This sheet is stacked to form the 32 mm long iron core of a small 12 V motor's armature. The stack is pressed on a steel shaft ground to 10.01 mm and turns at 3,000 rpm inside two magnets whose faces lie on a 35 mm circle, each spanning 110° and giving about 0.4 mWb, with an air gap of 0.4 to 0.8 mm. Eight coils of 35 turns, in 0.5 mm enamelled wire, are wound into eight slots over a 0.2 mm resin coat; at 150,000 cores a year, cost per stroke counts.

Cost per stroke sets the thickness: 1 mm soft steel, DC01, pierced and blanked in a progressive die. Thinner sheet would lose less to eddy currents but take more strokes for the same 32 mm.

The outside is 34 mm, which leaves a 0.5 mm air gap. The bore is 9.92 mm, so each sheet grips the shaft by itself and needs no key. The eight teeth have parallel sides, 3.4 mm apart, so the flux meets the same width all the way in. A 110° magnet covers 2.4 teeth: 0.4 mWb / (2.4 x 3.4 x 32 mm²) is about 1.5 T.

Each slot takes two coil sides, 70 wires with 13.7 mm² of copper, in about 41 mm². That leaves room for enamel, coat and the winder's needle. The wire enters through a 2 mm opening, and the slot's corners are rounded to 0.9 mm, which helps the coat cover them.

The model, in CadQuery:

```python
"""Lamination."""

from math import asin, cos, degrees, radians, sin
import cadquery as cq


def polar(r, angle):
    return r * cos(radians(angle)), r * sin(radians(angle))


CORE_R = 17
SHEET_T = 1
SLOTS = 8
SHAFT_D = 10.01  # ground to 10 m5


def winding_slot():
    """One winding slot between two parallel-sided teeth."""
    r0, r1 = 8, CORE_R - 1.7
    half = 180 / SLOTS
    a0 = half - degrees(asin(1.7 / r0))
    a1 = half - degrees(asin(1.7 / r1))
    return (
        cq.Workplane("XY")
        .moveTo(*polar(r0, -a0))
        .threePointArc((r0, 0), polar(r0, a0))
        .lineTo(*polar(r1, a1))
        .threePointArc((r1, 0), polar(r1, -a1))
        .close()
        .extrude(SHEET_T)
        .edges("|Z")
        .fillet(0.9)
    )


opening = cq.Workplane("XY").center(CORE_R - 1, 0).rect(4, 2).extrude(SHEET_T)
slot = winding_slot().union(opening)

result = cq.Workplane("XY").circle(CORE_R).circle(SHAFT_D / 2 - 0.045).extrude(SHEET_T)
for i in range(SLOTS):
    result = result.cut(slot.rotate((0, 0, 0), (0, 0, 1), i * 360 / SLOTS))
```
